A robot's first axis must turn a little more than a full circle and then stop dead. The part hangs from the turning frame on a 12 mm pivot, 235 mm from the axis, and is pushed aside by a lug on the fixed base.

From the pivot's centre: the lug's top is 80 mm down, and it is 24 mm wide. The casting under it begins 115 mm down. The part hangs in a pocket 28.1 mm wide, which also holds a wave washer 3.1 mm high. The pocket's two flanks slope 35° from the vertical, lie 18 mm from lines through the pivot, and end 23 mm down.

The drive can push with 2,940 N m. Oil mist and dust reach the part. We build 1,000 robots a year.

At either end of its swing the part must lie flat on a flank, still catch the lug, and never touch the casting below.

The flanks set the width at 36 mm, and the pocket less its washer sets 25 mm of thickness. With round ends and 94 mm between their centres, the tip hangs 112 mm down when upright, 3 mm clear of the casting. Swung 35°, it still reaches 95 mm down and overlaps the lug by 15.

The drive's level push is 2,940 / 0.235 = 12.5 kN. The lug bears square on the part's sloping side, so 12.5 / cos 35° = 15.3 kN acts across the part, about 50 mm beyond the flank's end. That gives 765 N m / 5,400 mm³ = 142 MPa, well within S355. A blow at full speed is harder and must be tested.

The outline is laser-cut from plate. The 12.2 mm pivot hole is drilled, as it must turn freely. Zinc protects it, since paint would rub off in the pocket.

CAD program (OpenSCAD, mm):

```openscad
// Stop pin, drawn lying flat: the pivot's axis is Z, and down is -Y.

$fn = 96;
eps = 1;

STOP_PIN_WIDTH = 36;
STOP_PIN_LENGTH = 94;
STOP_PIN_THICK = 25;
STOP_PIVOT_HOLE_D = 12;
STOP_PIN_HOLE_D = STOP_PIVOT_HOLE_D + 0.2;

module pin() {
    difference() {
        linear_extrude(STOP_PIN_THICK)
            hull()
                for (y = [0, -STOP_PIN_LENGTH])
                    translate([0, y])
                        circle(d = STOP_PIN_WIDTH);

        translate([0, 0, -eps])
            cylinder(d = STOP_PIN_HOLE_D, h = STOP_PIN_THICK + 2 * eps);
    }
}

pin();
```
